Needed: the sliding carrier for a track idler, 600 a year. All lengths run from the idler's axis.

- **Idler:** 57 mm in diameter and 19.8 mm over its spacers, on a 5 mm pin 32 mm long.
- **Guides:** two rails, 26 mm apart, with facing grooves 12.4 mm high whose floors are 34 mm apart. They end 9 mm ahead of the axis.
- **Front plate:** 45 mm behind. It has an arch 23 mm wide, reaching 7.5 mm above the axis and open below.
- **Tensioner:** a spring 12 mm in diameter, with an M6 rod inside it, pushes the carrier forward from 45 mm behind the axis.

A stone may drive the idler back by 10 mm, and there the carrier itself must stop on the front plate. The spring then pushes with 335 N. Keep within 20 mm ahead of the axis, as the chain passes there. It slides in wet grit and will not be greased.

Recoil must end after 10 mm, so the shoulders stand 35 mm behind the axis and the plate 45 mm. A tail 12 mm wide bridges that distance, passes into the arch, and takes the spring on its end. The rod screws into an M6 hole, 9.5 mm deep.

The body is a flat U, 12 mm thick for the 12.4 mm grooves and 33.2 mm wide between their floors. The gap is 20 mm, which leaves arms 6.6 mm wide. Its throat, 29.5 mm back, clears the idler by 1 mm.

That leaves a bridge of 5.5 × 12 mm. Each arm takes 168 N, 7.3 mm from the tail's edge: 1.2 N m, or 20 MPa. Corners of 3.5 mm radius suit an end mill and spread the stress.

Aluminium 6061-T6 is strong enough and doesn't rust, which helps it stay free in its grooves. It is milled from a block and left bare. The noses are rounded to 5 mm, and the pin holes are countersunk to 6 mm.

The model, in CadQuery:

```python
"""Fork. The idler's axis is x; the tail that carries the rod points to +y."""

import cadquery as cq

PLATE = 3
MID_Y = -5
IDLER_Y = -158
IDLER_AXLE_D = 5
IDLER_SINK = 6
COVER_L = 210
FRONT_Y = MID_Y - COVER_L / 2 - PLATE
GROOVE_U, GUIDE_PLAY = 17, 0.4
RECOIL = 10
FORK_T, FORK_GAP, FORK_NOSE, FORK_NOSE_R, FORK_THROAT, FORK_CORNER = 12, 20, 12, 5, 29.5, 3.5
FORK_W = 2 * (GROOVE_U - GUIDE_PLAY)
FORK_END = FRONT_Y - IDLER_Y
FORK_BACK = FORK_END - RECOIL
ROD_D = 6
ROD_TAP = 9.5

half = [
    (FORK_GAP / 2, FORK_THROAT),
    (FORK_GAP / 2, -FORK_NOSE),
    (FORK_W / 2, -FORK_NOSE),
    (FORK_W / 2, FORK_BACK),
    (FORK_T / 2, FORK_BACK),
    (FORK_T / 2, FORK_END),
]

# the corners of the throat and those at the root of the tail
inner_corners = cq.selectors.BoxSelector(
    (-FORK_W / 2 + 1, FORK_THROAT - 1, -1), (FORK_W / 2 - 1, FORK_BACK + 1, 1)
)

fork = (
    cq.Workplane("XY")
    .polyline(half + [(-x, y) for x, y in half[::-1]])
    .close()
    .extrude(FORK_T / 2, both=True)
    .edges(inner_corners)
    .fillet(FORK_CORNER)
    .faces("<Y")
    .edges("|X")
    .fillet(FORK_NOSE_R)
)

for plane, x in (("YZ", FORK_W / 2), ("ZY", -FORK_W / 2)):
    fork = fork.copyWorkplane(cq.Workplane(plane, origin=(x, 0, 0))).cskHole(
        IDLER_AXLE_D, IDLER_SINK, 90, FORK_W / 2
    )

fork = fork.copyWorkplane(cq.Workplane("ZX", origin=(0, FORK_END, 0))).hole(ROD_D, ROD_TAP)  # M6

result = fork
```
